We need 2,400 pressure chambers a year for a piston pump that moves salty buffers, 1 M sodium hydroxide and 20% ethanol at up to 5 MPa and 4 to 35 °C. From its rear face, a 15.96 mm nose enters by 2.5 mm, a seal for a 16 mm bore follows up to 6.2 mm, the tip of the 10 mm piston moves between 14.3 and 19.3 mm, and an 18 x 1.5 mm O-ring seals on the face itself. At 16 mm, straight below and above, M10x1 holders press 6 x 7 mm check-valve cartridges inward to 9 mm from the piston's axis, the lower cartridge having two 1.4 mm outlets 2.4 mm apart; the upper holder also clamps a flat block at 17 mm above the axis, and two M4 screws, 18 mm to either side, hold back 1,005 N.

Corrosion chooses the metal, not strength. At the port floors, 3.25 mm from the bore, the hoop stress at the bore is about 5 x (9² + 5.75²) / (9² - 5.75²) = 12 MPa, and the 3.8 mm hole raises it about threefold at its edge, to 36 MPa. Any of the usual metals bears that, but warm salt would pit ordinary stainless steel and hydroxide would eat aluminium. I turn it from titanium bar and passivate it.

The 16 mm seal bore is 6.5 mm deep, with a 0.6 mm lead-in for the seal. Beyond it the bore is 11.5 mm and ends at 21 mm. The piston has 0.75 mm round it and 1.7 mm in front. With the port holes that leaves about 0.6 mL dead, more than the 0.39 mL of a stroke, so the head must be purged of air before it can build pressure.

The body is 44 mm across and 26 mm long, with flats 17 mm above and below the axis for the ports. The inlet is below and the outlet above, so bubbles rise out. Each port is 8 mm deep, and its floor is lapped, because the cartridge seals there. The 3.8 mm hole in the floor just uncovers both outlets of the lower cartridge and leaves a ring for it to seal on.

CAD program (FreeCAD, mm):

```python
"""Pump head."""

import FreeCAD as App
import Part
from FreeCAD import Vector

HEAD_SCREWS = [(-18, 0), (18, 0)]
HEAD, HEAD_FLAT, VALVE_Z, VALVE_DEPTH = (44, 26), 17, 16, 8
SEAL = (16, 6.5)
VALVE_HOLE = 3.8


def flat_port(d, core, thread, depth):
    return [(d, 2), (d, -thread), (core, -thread), (core, -depth)]


CHECK = (10, 9, 6.4, VALVE_DEPTH)  # M10x1
CHECK_PORT = flat_port(*CHECK)
HEAD_BODY = [(HEAD[0], 0), (HEAD[0], HEAD[1] - 0.5), (HEAD[0] - 1, HEAD[1])]
HEAD_BORE = [(SEAL[0] + 0.6, 0), (SEAL[0], 0.6), SEAL, (11.5, SEAL[1]), (11.5, 21)]


def turned(steps):
    """Revolves (diameter, z) steps about z."""
    points = [Vector(0, 0, steps[0][1])]
    points += [Vector(0, d / 2, z) for d, z in steps]
    points += [Vector(0, 0, steps[-1][1]), points[0]]
    face = Part.Face(Part.makePolygon(points))
    return face.revolve(Vector(0, 0, 0), Vector(0, 0, 1), 360)


head = turned(HEAD_BODY)
head = head.common(Part.makeBox(HEAD[0] + 2, 2 * HEAD_FLAT, HEAD[1], Vector(-HEAD[0] / 2 - 1, -HEAD_FLAT, 0)))
head = head.cut(turned(HEAD_BORE))
for x, y in HEAD_SCREWS:
    head = head.cut(Part.makeCylinder(4.5 / 2, HEAD[1], Vector(x, y, 0)))

for side in (-1, 1):
    port = turned(CHECK_PORT)
    port.Placement = App.Placement(
        Vector(0, side * HEAD_FLAT, VALVE_Z),
        App.Rotation(Vector(1, 0, 0), -90 * side),
    )
    head = head.cut(port)
head = head.cut(Part.makeCylinder(VALVE_HOLE / 2, 2 * HEAD_FLAT, Vector(0, -HEAD_FLAT, VALVE_Z), Vector(0, 1, 0)))

result = head.removeSplitter()
Part.show(result)
```
